The cradle of our tilting table carries a belt drive on its flat rear face, and this cover keeps flood coolant and chips out of it.

Take the tilt axis and the cradle's middle as datum, with the cradle level. The face stands 87.5 mm behind the axis. It is 543 mm long and reaches from 40 to 150 mm below the axis. The belt's centre line is 95 mm below. The motor's shaft is 162 mm to one side of the middle and the worm's 72 mm to the other.

Under the cover, the shafts stand 37 mm out from the face. The motor's plate is 124 mm long, 80 mm high and 6 mm thick. Round the large pulley the belt is 71 mm across, between 11 and 26 mm from the face. A 1 mm rubber gasket, pressed to 0.8 mm, goes under the joint.

The cradle tilts 121° each way above a base that leaves a radius of 192.8 mm free about the axis. We build 300 tables a year, with one cover each.

The swing decides the shape. The cover is 48 mm high and 108 mm wide at the joint. As a square box its lower edge would sweep √(136² + 149²) = 202 mm and hit the base. I slope the sides in to a roof 60 mm wide, which brings the radius down to 185 mm and leaves almost 8 mm.

Sand-cast A356 gives these slopes in one piece without seams, and 300 a year would not repay a die. Above the rim, walls and roof are about 5 mm thick, so that they cool evenly. The rim has 2° of draft. The casting is faced on its joint and powder coated.

Inside, the cover is 84 mm wide at the joint, which leaves nearly 2 mm on each side of the motor's plate. The roof clears the shafts by almost 7 mm.

The rim is 12 mm wide along the sides to press the gasket. Its 23 M4 screws go in through deep counterbores in the slopes, so their heads grip only 9 mm of metal. The cover runs the full length of the face.

The model, in CadQuery:

```python
"""Belt cover, drawn from its joint: the origin is at the cradle's middle, on the belt's centre line,
95 mm below the tilt axis and, with the gasket pressed, 88.3 mm behind it.
With the cradle level, x runs toward the worm's side, y down and z to the rear."""

from math import radians, tan
import cadquery as cq

CRADLE_X = 271.5
HOOD_HALF, HOOD_RIM, HOOD_H = 54, 11, 48                 # belt cover


def both(*values):
    return [s * v for v in values for s in (-1, 1)]


HOOD_HOLES = ([(62.5 * i, -48) for i in range(-4, 5)] + [(x, 48) for x in both(44, 62.5, 125, 187.5, 250)]
              + [(x, y) for x in both(265.5) for y in both(20)])


def faceted(*levels):
    """A loft through rectangles with cut corners: (z, half length, half width, corner)."""
    wires = []
    for z, x, y, corner in levels:
        points = [(x - corner, -y), (x, corner - y), (x, y - corner), (x - corner, y),
                  (corner - x, y), (-x, y - corner), (-x, corner - y), (corner - x, -y)]
        wires.append(cq.Wire.makePolygon([cq.Vector(px, py, z) for px, py in points], close=True))
    return cq.Workplane(obj=cq.Solid.makeLoft(wires, True))


def belt_cover_body():
    rim = [(z, CRADLE_X - z * tan(radians(2)), HOOD_HALF - z * tan(radians(2)), 2) for z in (0, HOOD_RIM)]
    return faceted(*rim, (HOOD_H, 246, 30, 8))


def belt_cover_room():
    room = faceted((0, 261, 42, 4), (21, 258.5, 41.2, 4), (HOOD_H - 5, 243, 27, 8))
    return room.edges(">Z").fillet(4)


result = (
    belt_cover_body()
    .cut(belt_cover_room())
    .copyWorkplane(cq.Workplane("XY", origin=(0, 0, HOOD_H)))
    .pushPoints(HOOD_HOLES)
    .cboreHole(4.5, 8, HOOD_H - 9, HOOD_H)
)
```
